A robot's lift carriage hangs from a duplex 12B-2 roller chain, and this piece joins the chain's last connecting link to the top edge of the carriage, a 25 mm thick steel plate whose near face is 11 mm ahead of the chain's line; the column's face is 28 mm behind that line, and the pull reaches 2.2 kN. If the lift overruns, the piece runs up against a fixed 40 mm wide buffer that takes 150 J in 25 mm, centred 5 mm behind the chain's line and 45 mm to one side. The link's pins are 5.72 mm thick, its rows are 19.46 mm apart and 15.7 mm wide inside, and 60 anchors are needed a year.

The chain's line misses the plate, so the anchor reaches back from the plate's top edge like a short bracket. Its base is 60 x 130 x 14 mm. Two M10 screws go down into the plate, 24.5 mm ahead of the chain and within 1 mm of the middle of its thickness.

The buffer sets the width: half of 130 mm just reaches its outer edge. It presses at one end of the base, so I count only the width that its force reaches by spreading at 45 degrees: the buffer's own 40 mm, and 16 mm more toward the middle. At a mean 150 / 0.025 = 6 kN, 16 mm behind the plate's near face, these 56 mm see 6,000 x 16 / (56 x 14² / 6), about 52 MPa, which leaves room for a sharper peak.

Two tongues, 15 mm wide and 16 mm long, fit between the connecting link's plates, and a 5.8 mm cross hole 26 mm up takes its pin. At that hole the pull is only 7 MPa. I choose 42CrMo4, which stands up to the chain's hard pin better than mild steel. The piece is milled from flat bar in one with its tongues, with no weld in the load path.

CAD program (build123d, mm):

```python
"""Chain anchor."""

from collections import namedtuple
from build123d import *

UP, DOWN = (Align.CENTER, Align.CENTER, Align.MIN), (Align.CENTER, Align.CENTER, Align.MAX)
CUT = Mode.SUBTRACT


def both(value):
    return -value, value


CLEAR = {4: 4.5, 5: 5.5, 6: 6.6, 8: 9, 10: 11, 12: 13.5}
CHAIN_W = 42.16
ROW_Y = 9.73
ANCHOR_T, ANCHOR_EYE, ANCHOR_PIN, TONGUE_L, TONGUE_W = 14, 26, 5.8, 16, 15
ANCHOR_H, ANCHOR_SADDLE = ANCHOR_EYE + 9, ANCHOR_EYE - 9
Anchor = namedtuple("Anchor", "front back width holes screw")
CARRIAGE_ANCHOR = Anchor(-22, 38, 130, [(24.5, y) for y in both(34)], 10)


def at(origin, z=(0, 0, 1), x=None):
    """A place whose z axis points the given way."""
    return Plane(origin, x_dir=x, z_dir=z).location


def lifted(points, z):
    return [(x, y, z) for x, y in points]


def drill(places, d, depth):
    """Holes that go down the z axis of each place."""
    with Locations(*places):
        Cylinder(d / 2, depth, align=DOWN, mode=CUT)


a = CARRIAGE_ANCHOR

with BuildPart() as anchor:
    with Locations(((a.front + a.back) / 2, 0)):
        Box(a.back - a.front, a.width, ANCHOR_T, align=UP)
    with Locations(*[(0, y) for y in both(ROW_Y)]):
        Box(TONGUE_L, TONGUE_W, ANCHOR_H, align=UP)
    with Locations((0, 0, ANCHOR_T)):
        Box(TONGUE_L, 2 * ROW_Y, ANCHOR_SADDLE - ANCHOR_T, align=UP)
    drill(lifted(a.holes, ANCHOR_T), CLEAR[a.screw], ANCHOR_T)
    drill([at((0, CHAIN_W / 2, ANCHOR_EYE), (0, 1, 0))], ANCHOR_PIN, CHAIN_W)

result = anchor.part
```
